The robot's second link is a hollow case. A long lid covers most of it and comes off for service while the wrist stays on. What's missing is the small cover round the wrist, which stays in place.

Datum is the wrist's axis, x toward the elbow, and the case's seat for the lids. The case is 75 wide. The long lid, 2 mm thick, ends at x 45. From x 10 on, and round the wrist's far side, the case's wall stands 4.5 above the seat, with no ledge. Its inside is straight at y ±31.5 from x 10 to 0, and from there has a radius of 31.5 round the wrist. There are two M2.5 threads in the seat, at x 33, y ±33.8.

A hub of 50 mm turns in the middle. It carries a skirt of 62 mm whose lower edge is 2.5 above the seat. Nothing may rub, and as little dust as possible should get out of the case, which holds a belt. There is no load. We make 150 robots a year.

It is flat 2 mm aluminium sheet, laser-cut, level with the long lid and 0.5 under the turning skirt.

On the elbow side it is as wide as the case and runs from x 44.7 to 10.3, with 0.3 mm of play to the long lid and to the raised wall. Past that the wall leaves no seat. There the lid goes on as a tongue inside the wall, right round the hub, with straight sides at y ±31.2 as far as x 0 and a radius of 31.2 from there. The tongue carries nothing, so it can stand free on the two screws.

The tongue's sides are straight because the wall is, from x 10 to 0. A tongue that is round all the way would draw away from it there and leave two holes into the case: the gap would grow from 0.3 to 2 mm on each side, outside the skirt's edge.

The hole is 50.8 mm, a gap of 0.4 round the hub. Dust from the belt that takes this way has to turn under the skirt. The 0.3 slits round the tongue and at the long lid lead straight up, though, and must be closed. Round the tongue, a bead of polyurethane sealant does it, flush with the lid and laid before the skirt goes on. At the long lid, it takes a strip of polyester film, 60 x 10, glued under this lid's edge so that half its width reaches under the long lid.

The screws are countersunk, because a raised head would stand above the long lid's face. The upper edge has a 0.6 mm chamfer.

The part in CadQuery (millimetres):

```python
"""Wrist lid. Its origin is on the elbow's axis, at the height of the seat; x runs toward the wrist, whose axis is at x 184.15."""

import cadquery as cq

CLEAR = {2.5: 2.9, 3: 3.4, 4: 4.5, 5: 5.5, 6: 6.6}
SINK = 2.24  # head of ISO 10642, in diameters
LINK = 184.15
SHEET_T = 2
LINK_W = 75
RIM_X = LINK - 10
LINK_EDGE = 0.6
WALL = 6
LID_SCREW_INSET = 3.7
LID_SPLIT, LID_PLAY = LINK - 45, 0.3  # where the long lid ends, and the play between lids and to the raised wall
HUB_GAP = 0.4
WRIST_HUB_D = 50

# In both side walls
WRIST_LID_SCREWS = [(LID_SPLIT + 12, side * (LINK_W / 2 - LID_SCREW_INSET)) for side in (-1, 1)]

near, step = LID_SPLIT + LID_PLAY, RIM_X - LID_PLAY
half = LINK_W / 2
tongue = half - WALL - LID_PLAY  # a tongue inside the rim, first straight and then round, as the rim is

result = (
    cq.Workplane("XY")
    .moveTo(near, -half)
    .lineTo(step, -half)
    .lineTo(step, -tongue)
    .lineTo(LINK, -tongue)
    .threePointArc((LINK + tongue, 0), (LINK, tongue))
    .lineTo(step, tongue)
    .lineTo(step, half)
    .lineTo(near, half)
    .close()
    .extrude(SHEET_T)
    .faces(">Z")
    .edges()
    .chamfer(LINK_EDGE)
    .faces(">Z")
    .workplane(origin=(0, 0, SHEET_T))
    .pushPoints([(LINK, 0)])
    .hole(WRIST_HUB_D + 2 * HUB_GAP)
    .faces(">Z")
    .workplane(origin=(0, 0, SHEET_T))
    .pushPoints(WRIST_LID_SCREWS)
    .cskHole(CLEAR[2.5], SINK * 2.5, 90)
)
```
